- The product, an EV charger's box, has two round cables with TPU jackets: 11 and 15 mm. One piece of this design must anchor either of them against a 160 N pull.
- Datum: the plane of two bosses, 31 mm apart across the cable, each taking a 2.9 mm tapping screw.
- Both cables lie in cradles below. Unpressed, the top of either jacket stands 5.5 mm above the datum; it should be pressed down by 1 mm.
- The cradles bear at 3.2 mm to each side of the middle, along the cable.
- Headroom: 10 mm above the datum.
- Bare lugs at mains voltage are nearby; air inside reaches about 68 °C.
- Two per box: 60,000 a year.

Friction alone on a smooth jacket is uncertain, so I let teeth bite. The load lasts for years in warm air, which calls for a stiff plastic that creeps little: PA6-GF30, in a V0 grade because of the mains nearby. A metal strap would need insulating.

The saddle is 39 x 12 mm and 9.5 high. Its arch follows the 15 mm cable, and its crown stands 4.5 mm above the feet, which gives the 1 mm of press. The 11 mm cable touches the same crown, so one tool serves both. Three teeth, 0.8 high and 3.2 apart, cross the arch: one over each cradle and one between them.

A solid block would sink and warp. I core a channel from above, which leaves two 2.5 mm flanges, 3.5 mm feet and 3 mm round the arch. The screw heads sit down in the channel.

The part in CadQuery (millimetres):

```python
"""Cable clamp."""

from math import radians, tan
import cadquery as cq

WALL = 3
DRAFT = 0.6
CLEAR_HOLE = 3.2
LEAD_D = 15
CLAMP = (39, 12)
CLAMP_T = 3.5
CLAMP_H = 9.5
CLAMP_RISE = 4.5
CLAMP_PITCH = 31
TOOTH_H = 0.8
TOOTH_PITCH = 3.2


def widening(length):
    """What draft adds to a diameter over this length."""
    return 2 * abs(length) * tan(radians(DRAFT))


bore, reach = LEAD_D + 2 * TOOTH_H, CLAMP[1]
cable = (0, 0, CLAMP_RISE - LEAD_D / 2)
teeth = [
    (d / 2, k * TOOTH_PITCH + y)
    for k in (-1, 0, 1)
    for d, y in ((bore, -0.9), (LEAD_D, -0.4), (LEAD_D, 0.4), (bore, 0.9))
]

top = CLAMP[1] - 5
floor = top - widening(CLAMP_H - CLAMP_T)
saddle = cq.Workplane("XZ", origin=cable).circle(bore / 2 + WALL).extrude(reach, both=True)
channel = (
    cq.Workplane("YZ")
    .polyline([(-floor / 2, CLAMP_T), (floor / 2, CLAMP_T), (top / 2, CLAMP_H), (-top / 2, CLAMP_H)])
    .close()
    .extrude(CLAMP[0], both=True)
    .cut(saddle)
)

lead = (
    cq.Workplane("XY", origin=cable)
    .polyline([(0, -reach), (bore / 2, -reach), *teeth, (bore / 2, reach), (0, reach)])
    .close()
    .revolve(360, (0, 0, 0), (0, 1, 0))
)

hole = cq.Solid.makeCone(CLEAR_HOLE / 2, (CLEAR_HOLE + widening(CLAMP_T)) / 2, CLAMP_T)
holes = (
    cq.Workplane("XY")
    .pushPoints([(-CLAMP_PITCH / 2, 0), (CLAMP_PITCH / 2, 0)])
    .eachpoint(lambda loc: hole.moved(loc))
)

clamp = (
    cq.Workplane("XY")
    .rect(*CLAMP)
    .extrude(CLAMP_H, taper=DRAFT)
    .cut(channel)
    .cut(lead)
    .cut(holes)
)

result = clamp
```
